The last gear of a scrubbing brush's drive turns in pool water at 60 rpm, with 1.2 N m rated and 2.3 N m at peak, and 12,000 are needed a year. Measured outward from the shoulder of the brush's 18 mm journal, it sits on a hexagon 10.1 across flats and 7.5 long, with a 3.5 screw in its end; an acetal gear of 32 teeth, module 1.5, 20° and 8 mm face runs level with it at a centre distance of 46.5, and the housing leaves a radius of 25.5.

Module 1.5 and the centre distance give 30 teeth: 1.5 × (32 + 30) / 2 = 46.5. The tips then reach 24, which leaves 1.5 to the housing.

At peak the teeth carry 2.3 N m / 22.5 mm = 102 N. On 8 mm of face, with a form factor of 0.36, that is 24 MPa, well within glass-filled PBT. It holds its size in water, and against acetal it is an unlike pair, which wears less than acetal on acetal.

The hexagonal bore, 10.3 across flats, carries the torque. A floor 3 thick closes its outer end, and the screw through it only keeps the gear on.

The web lies in the middle of the face and is 2.6 thick, near the thickness of the rim, so the injection-moulded teeth cool evenly and stay round. A chamfer at the bore's mouth helps it onto the hexagon.

The model, in build123d:

```python
"""Brush gear. Its axis is z, which points outward; the shoulder of the brush's journal lies at z = 146.5."""

import math
from build123d import *

DRAFT = math.tan(math.radians(1))
FINE_DRAFT = math.tan(math.radians(0.6))  # bores, seats and ribs
SIDES = NEAR, FAR = -1, 1
GEAR_IN, GEAR_FACE = 146.5, 8
MODULE, BACKLASH = 1.5, 0.25
BRUSH_TEETH = 30
HEX = 10


def polar(centre, radius, angle):
    return centre[0] + radius * math.cos(math.radians(angle)), centre[1] + radius * math.sin(math.radians(angle))


HEX_END = GEAR_IN + GEAR_FACE - 0.5


def turned(*profile):
    """A profile of (radius, z), revolved about z."""
    with BuildPart() as body:
        with BuildSketch(Plane.XZ):
            Polygon(*profile, align=None)
        revolve(axis=Axis.Z)
    return body.part


def cone(d, start, end, draft=DRAFT):
    """A round of diameter d at start, narrowing toward end by its draft."""
    return turned((0, start), (d / 2, start), (d / 2 - abs(end - start) * draft, end), (0, end))


def ruled(*sections):
    return Solid.make_loft(list(sections), ruled=True)


def hexagon(across, start, end, draft=FINE_DRAFT):
    ring = lambda flats, z: Wire.make_polygon([(*polar((0, 0), flats / math.sqrt(3), 60 * k), z) for k in range(6)])
    return ruled(ring(across, start), ring(across - 2 * draft * abs(end - start), end))


def lead_in(d, mouth, way, size=0.5):
    """The chamfer at the mouth of a bore that runs the given way along z."""
    return turned((0, mouth - way), (d / 2 + size, mouth - way), (d / 2 + size, mouth), (d / 2 - 1, mouth + way * (size + 1)), (0, mouth + way * (size + 1)))


def toothed(teeth, start, end, addendum=1.0, dedendum=1.25, play=BACKLASH / 2):
    """A spur gear with involute flanks; one tooth lies on +x."""
    pitch = MODULE * teeth / 2
    base, tip, root = pitch * math.cos(math.radians(20)), pitch + addendum * MODULE, pitch - dedendum * MODULE
    involute = lambda r: math.tan(a := math.acos(min(base / r, 1))) - a
    half = lambda r: math.degrees((math.pi * MODULE / 2 - play) / (2 * pitch) + involute(pitch) - involute(r))
    foot, edges = max(root, base), []
    for k in range(teeth):
        at = lambda r, way, k=k: (*polar((0, 0), r, 360 * k / teeth + way * half(r)), start)
        edges += [Edge.make_three_point_arc(*(at(r, way) for r in (foot, (foot + tip) / 2, tip))) for way in SIDES]
        edges += [Edge.make_line(at(root, way), at(foot, way)) for way in SIDES if foot > root]
        edges += [Edge.make_line(at(tip, -1), at(tip, 1)), Edge.make_line(at(root, 1), at(root, -1, k + 1))]
    return Solid.extrude(Face(Wire.combine(edges)[0]), (0, 0, end - start))


def spur_wheel(teeth, hub_r):
    """A gear with its web in the middle."""
    rim, end = MODULE * (teeth / 2 - 1.25) - 2.3, GEAR_IN + GEAR_FACE
    with BuildPart() as gear:
        add(toothed(teeth, GEAR_IN, end))
        for face, floor in ((GEAR_IN, GEAR_IN + 2.7), (end, end - 2.7)):
            add(turned((hub_r, face), (rim, face), (rim - 0.2, floor), (hub_r + 0.2, floor)), mode=Mode.SUBTRACT)
    return gear.part


with BuildPart() as gear:
    add(spur_wheel(BRUSH_TEETH, 8.3))
    add(cone(16, HEX_END, HEX_END + 3))
    add(hexagon(HEX + 0.3, GEAR_IN - 1, HEX_END) + cone(4, HEX_END - 1, HEX_END + 4, 0) + lead_in(HEX + 0.6, GEAR_IN, 1, 0.8), mode=Mode.SUBTRACT)

result = gear.part
```
